- Turns the torque of a shaft into push and pull on a link, for the elbow of a haptic arm. Any play would be felt by the hand.
- Distances run along the shaft from the arm's middle plane.
- Shaft: 7.98 mm, starting at 5.3 mm, with a flat 0.5 mm deep up to 11 mm.
- Bearing on the shaft: starts at 12.5 mm; its inner ring is 10.6 mm across and must be backed. The housing round it begins at 11.5 mm and has a 14 mm hole.
- Link: runs on a 5 mm shoulder screw with an M4 × 5 thread, 16 mm from the shaft's axis and opposite the flat. The screw's shoulder seats at 5.3 mm.
- Everything turns inside a 41 mm bore.
- Torque: 3.2 N m peak, reversing constantly.
- Quantity: 80 a year.

The reversing torque decides the hub. A set screw alone would work loose, so the bore is 8.00 mm and leaves a film for retaining compound. Over 7.2 mm of length, less the flat, the bond carries about 5 MPa. An M3 set screw on the flat fixes the angle.

The hub's radius is 10 mm, so the 6.5 mm from flat to rim takes a whole 6 mm screw. The thread points away from the pin and cuts no metal in the loaded arm.

Towards the pin the outline tapers to an 8 mm eye, with 2 mm of metal round the M4 thread. Its tip turns at 20 mm radius, 0.5 mm inside the bore.

The web fills 5.3 to 11 mm, which gives the pin's 5 mm thread its full depth. A 10.4 mm boss goes on to 12.5 mm and touches only the bearing's inner ring.

I mill it from 7075, for the thread's sake, with bore and pin hole in one set-up to hold the 16 mm.

The model, in FreeCAD:

```python
"""Root crank."""

import math
import FreeCAD as App
import Part
from FreeCAD import Vector

LEAD = 0.3  # lead-in chamfer
BEARINGS = {6804: (20, 32, 7), 6800: (10, 19, 5), 688: (8, 16, 5), 686: (6, 13, 5), 695: (5, 13, 4), 685: (5, 11, 5), 684: (4, 9, 4)}
CHEEK_Y = 23
LINK_R = 16
LINK_Y = (-4.8, -0.8)
LINK_SHIM = 0.5
X = Vector(1, 0, 0)
Z = Vector(0, 0, 1)


def polar(r, angle):
    return r * math.cos(math.radians(angle)), r * math.sin(math.radians(angle))


def bore(shape, d, depth, along, point):
    return shape.cut(Part.makeCylinder(d / 2, depth, point, along))


def mouth(shape, d, size, along, point):
    """A 45 degree countersink on a hole of diameter d."""
    return shape.cut(Part.makeCone(d / 2 + size, d / 2, size, point, along))


def seat(shape, d, depth, along, point):
    """A fitting bore with its lead-in."""
    return mouth(bore(shape, d, depth, along, point), d, LEAD, along, point)


LID_SEAT = (12.5, CHEEK_Y + BEARINGS[6804][2])  # the elbow shaft's two bearings lie between these
ROOT_CRANK_Z = (LINK_SHIM - LINK_Y[0], LID_SEAT[0] - 1.5)


def lever_outline(hub, eye, length, z):
    """Two circles and their tangents: the hub about the origin, the eye on -X."""
    lean = math.degrees(math.asin((hub - eye) / length))
    (a, b), (c, d) = polar(hub, 90 + lean), polar(eye, 90 + lean)
    hub_top, hub_bottom = Vector(a, b, z), Vector(a, -b, z)
    eye_top, eye_bottom = Vector(c - length, d, z), Vector(c - length, -d, z)
    return Part.Face(Part.Wire([
        Part.Arc(hub_bottom, Vector(hub, 0, z), hub_top).toShape(),
        Part.LineSegment(hub_top, eye_top).toShape(),
        Part.Arc(eye_top, Vector(-length - eye, 0, z), eye_bottom).toShape(),
        Part.LineSegment(eye_bottom, hub_bottom).toShape(),
    ]))


d, (near, far) = BEARINGS[688][0], ROOT_CRANK_Z
crank = lever_outline(10, 4, LINK_R, near).extrude(Z * (far - near))
crank = crank.fuse(Part.makeCylinder((d + 2.4) / 2, LID_SEAT[0] - far, Vector(0, 0, far))).removeSplitter()
crank = seat(crank, d, LID_SEAT[0] - near, Z * -1, Vector(0, 0, LID_SEAT[0]))
crank = bore(crank, 4, far - near, Z, Vector(-LINK_R, 0, near))
crank = bore(crank, 3, 11, X, Vector(0, 0, (near + far) / 2))

result = crank.removeSplitter()
Part.show(result)
```
